Two tapered roller bearings on a tool spindle are set by the distance between their inner rings. This part holds that distance. Take the rear ring's face as zero, plus toward the front ring.
- The front ring's face is at 63. The play left in the bearings must be 0 to 0.008 mm, though each set of bearings differs.
- Rear ring face: 20 to 24.7 mm across. Front ring face: 40 to 48.5 mm.
- The spindle inside is 20.97 mm from 3 to 38, widens to 40 mm at 54 and stays so.
- The housing outside is 33 mm up to 30, widens to 52 at 48 and to 60 at 58.
- A nut clamps the stack with about 6 kN. It spins at 4,000 rpm.
- 1,000 are needed a year.

A straight tube can't do this: to pass the 40 mm end of the spindle it would be too wide for the rear ring and the 33 mm housing bore. So the spacer is a bell, turned from 42CrMo4 bar.

The tube is 28 mm outside with a 21 mm bore, which guides it on the spindle. It necks to 24 mm at the rear to touch only the ring. The front opens to 47 mm outside and 41 inside, and its cone follows the spindle's with clearance.

The smallest section is 106 mm², so 6 kN gives about 57 MPa.

It is hardened so that the ends keep their length, and ground in the bore. The ends are left long, the play is measured with the bearings fitted, and they are then ground parallel to suit. The nominal length is 63.004 mm.

The model, in FreeCAD:

```python
"""Spacer."""

import FreeCAD as App
import Part
from FreeCAD import Vector

FRONT_BORE = 40  # ISO 355 32008 X
REAR_W = 12  # ISO 355 32904
FRONT_IN = 47
REAR_IN = 24
FRONT_Z, REAR_Z = 10, -65  # rear faces of the two bearings
SPACER_Z = REAR_Z + REAR_W
END_PLAY = 0.004  # cold and empty; a clamped collet and a warm spindle turn it into preload
WAIST_D = 21
CONE_Z = 1
CONE_L = 16
SPACER_L, BELL_Z = FRONT_Z - SPACER_Z + END_PLAY, CONE_Z - 1 - SPACER_Z
SPACER_OUTSIDE = [(REAR_IN, 0), (REAR_IN, 3), (REAR_IN + 4, 6), (REAR_IN + 4, BELL_Z - CONE_L - 2),
                  (FRONT_IN, BELL_Z - 2), (FRONT_IN, SPACER_L)]
SPACER_INSIDE = [(FRONT_BORE + 1, SPACER_L), (FRONT_BORE + 1, BELL_Z), (WAIST_D, BELL_Z - CONE_L), (WAIST_D, 0)]


def turned(section):
    """Revolves a section of (diameter, z) corners."""
    points = [Vector(d / 2, 0, z) for d, z in section]
    face = Part.Face(Part.makePolygon(points + points[:1]))
    return face.revolve(Vector(0, 0, 0), Vector(0, 0, 1), 360)


spacer = turned(SPACER_OUTSIDE + SPACER_INSIDE)

result = spacer
Part.show(result)
```
